Where a drone's leg meets its skid, this part joins the two tubes. One design must serve all four corners.

- Skid: round tube, 12 mm outside, level, running on past the joint to both sides.
- Leg: flat tube, 14 mm along the skid by 7 mm, with a 0.6 mm wall and 2 mm outer corners. It ends 8.2 mm from the skid's axis, leaning 6° from the upright toward the middle. Its last 15 mm are straight; then it curves at 360 mm radius.
- Neither tube may be drilled, since both have thin walls.
- Touchdown: 67 N up through the joint, with some drag along the ground.
- Grass, gravel and wet ground; 800 a year.

Thin tubes that may not be drilled call for bonding, so the tee gives each one a long overlap. It is milled from 6061: first the profile and bore along the skid's axis, then the spigot.

A sleeve 44 mm long, with a 12.2 mm bore, slides over the skid and leaves a 0.1 mm bond line. Its wall is 1.1 mm. Because the sleeve is round, it is simply turned by 6° to either side, and one part fits every corner.

From the sleeve, tangent flanks run up to a shoulder of 7 x 14 mm, flush with the leg's flats; its square corners stand 0.8 mm proud of the leg's round ones. A spigot of 5.6 x 12.6 mm goes 20 mm into the leg. Its last 5 mm lie where the leg curves, but the tube strays there by only 0.04 mm, less than the bond line. The spigot offers more than 600 mm² of bond, so 67 N means about 0.1 MPa. A 0.4 mm chamfer eases it in.

The model, in FreeCAD:

```python
"""Skid tee. The skid's axis lies along y through the origin, and z runs up the leg, 6° off the upright.
The bow is the bent tube whose two ends are a pair of legs."""

from math import acos, cos, degrees, radians, sin, sqrt

import FreeCAD as App
import Part
from FreeCAD import Vector

GLUE = 0.1  # bond line
LEAD_IN = 0.4
BOW_Z, BOW_T, BOW_W, BOW_WALL, BOW_CORNER = 298.7, 7, 14, 0.6, 2
BOW_FLAT, BOW_BENDS, BOW_END = 88, [(140, 41), (360, 43)], 15  # half the straight top; radius and angle; straight foot
SKID_D = 12
TEE_D, TEE_L, TEE_SPIGOT = 14.4, 44, 20
SKID_Z = TEE_D / 2


def polar(r, angle):
    return r * cos(radians(angle)), r * sin(radians(angle))


def bow_course():
    """Points (x, z) of half a bow from the middle of its top: the ends of its straights and arcs."""
    points, angle = [Vector(0, 0, 0), Vector(BOW_FLAT, 0, 0)], 0
    for r, turn in BOW_BENDS:
        a, b = radians(angle), radians(angle + turn)
        points.append(points[-1] + Vector(sin(b) - sin(a), 0, cos(b) - cos(a)) * r)
        angle += turn
    x, z = polar(BOW_END, -angle)
    return points + [points[-1] + Vector(x, 0, z)], angle


BOW_POINTS, FOOT_ANGLE = bow_course()
TEE_SHOULDER = (BOW_Z + BOW_POINTS[-1].z - SKID_Z) / sin(radians(FOOT_ANGLE))


def skid_cylinder(r):
    """Along the skid's axis, as long as the tee."""
    cylinder = Part.makeCylinder(r, TEE_L, Vector(0, 0, -TEE_L / 2))
    return cylinder.rotated(Vector(0, 0, 0), Vector(1, 0, 0), 90)


def tee_blend():
    """The blend from the sleeve up to the bow's end."""
    reach = sqrt((BOW_T / 2) ** 2 + TEE_SHOULDER**2)
    x, z = polar(TEE_D / 2, degrees(acos(BOW_T / 2 / reach) - acos(TEE_D / 2 / reach)))
    corners = [(x, z), (BOW_T / 2, TEE_SHOULDER), (-BOW_T / 2, TEE_SHOULDER), (-x, z), (x, z)]
    profile = Part.makePolygon([Vector(px, -BOW_W / 2, pz) for px, pz in corners])
    return Part.Face(profile).extrude(Vector(0, BOW_W, 0))


def tee_spigot():
    """Inside the bow."""
    gap = 2 * (BOW_WALL + GLUE)
    t, w = BOW_T - gap, BOW_W - gap
    spigot = Part.makeBox(t, w, TEE_SPIGOT, Vector(-t / 2, -w / 2, TEE_SHOULDER))
    upright = [e for e in spigot.Edges if e.BoundBox.ZLength > TEE_SPIGOT / 2]
    spigot = spigot.makeFillet(BOW_CORNER - gap / 2, upright)
    top = [e for e in spigot.Edges if e.BoundBox.ZMin > TEE_SHOULDER + TEE_SPIGOT / 2]
    return spigot.makeChamfer(LEAD_IN, top)


tee = skid_cylinder(TEE_D / 2).fuse(tee_blend())
tee = tee.fuse(tee_spigot()).removeSplitter()
tee = tee.cut(skid_cylinder(SKID_D / 2 + GLUE))

result = tee
Part.show(result)
```
